- Carries the ceramic ferrule of an LC plug, lets it slide back on mating, and keeps its sloped tip from turning.
- All z in mm, from the plug's nose toward the cable.
- Ferrule: 1.249 ±0.0005 diameter, rear end at z 4.6; drag in use up to 6 N, and it must not move in the hub.
- Housing: a 45° cone, 2.2 across at z 3.6 and 3.4 at z 4.2, centres the hub. Behind it a pocket, 2.47 ±0.04 by 2.7, keys it across the smaller size. Turning play: 2° at most, nominally.
- Spring: 2.3 outside, 1.6 inside, pushes forward at z 8.0 with 5.5 N mated and 6.8 N at the stop.
- Rear body: its face at z 6.15 stops the hub after 1.15 of travel. The hole in that face is 2.4 at its narrowest.
- A 0.9 buffered fibre runs through to the ferrule. A tube, 1.5 outside and 1.0 inside, is glued in from z 5.6.
- 500,000 a year.

Ferrule and pocket both need close fits on a tiny part, which suits brass turned from bar, with four flats milled and nickel plating to finish.

The flange is 2.4 square with its corners on a 3.25 circle. That gives flats 2.19 long, so the 0.07 of play turns the hub about 1.9°. The flats are held to ±0.01 after plating. A 45° shoulder ahead of the flange sits in the housing's cone.

The ferrule presses into a 1.235 bore, 0.006 to 0.014 tight before plating, with a small lead-in. It stops on a shoulder at z 4.6, where the bore drops to 1.0 to guide the buffer. Behind that, a 1.55 bore 2.4 deep takes the glued tube.

The tail is 2.2 in diameter, so it slides in the rear body's hole, and its end carries the spring. The flange ends at z 5.0, which sets the 1.15 of travel.

The model, in CadQuery:

```python
"""LC hub. Its square flange keys the ferrule's slope to the latch; the buffer runs through it up to the ferrule."""

import cadquery as cq

PLAY = 0.1
GUARD_D = 1.5
GUARD_BORE = 1.0
GUARD_SEAT_D = GUARD_D + 0.05
LC_FERRULE_L = 6.4
LC_TIP = -1.8
LC_HUB_START, LC_HUB_D, LC_SEAT, LC_FLANGE_AF, LC_FLANGE_D, LC_FLANGE_END, LC_TAIL_D, LC_HUB_END = 3.1, 1.9, 3.45, 2.4, 3.25, 5.0, 2.2, 8.0
LC_HUB_SEAT_D, LC_GUARD_START = 1.235, 5.6


def round_solid(steps):
    """A solid of revolution under (diameter, z) pairs."""
    points = [(d / 2, z) for d, z in [(0, steps[0][1]), *steps, (0, steps[-1][1])]]
    return cq.Workplane("XZ").polyline(points).close().revolve(360, (0, 0, 0), (0, 1, 0))


LC_HUB = [(LC_HUB_D, LC_HUB_START), (LC_HUB_D, LC_SEAT), (LC_FLANGE_D, LC_SEAT + (LC_FLANGE_D - LC_HUB_D) / 2), (LC_FLANGE_D, LC_FLANGE_END),
          (LC_TAIL_D, LC_FLANGE_END), (LC_TAIL_D, LC_HUB_END)]

floor = LC_TIP + LC_FERRULE_L
bore = round_solid([(LC_HUB_SEAT_D + PLAY, LC_HUB_START), (LC_HUB_SEAT_D, LC_HUB_START + PLAY / 2), (LC_HUB_SEAT_D, floor), (GUARD_BORE, floor),
                    (GUARD_BORE, LC_GUARD_START), (GUARD_SEAT_D, LC_GUARD_START), (GUARD_SEAT_D, LC_HUB_END)])

result = (
    round_solid(LC_HUB)
    .intersect(cq.Workplane("XY").box(LC_FLANGE_AF, LC_FLANGE_AF, 2 * LC_HUB_END))
    .cut(bore)
)
```
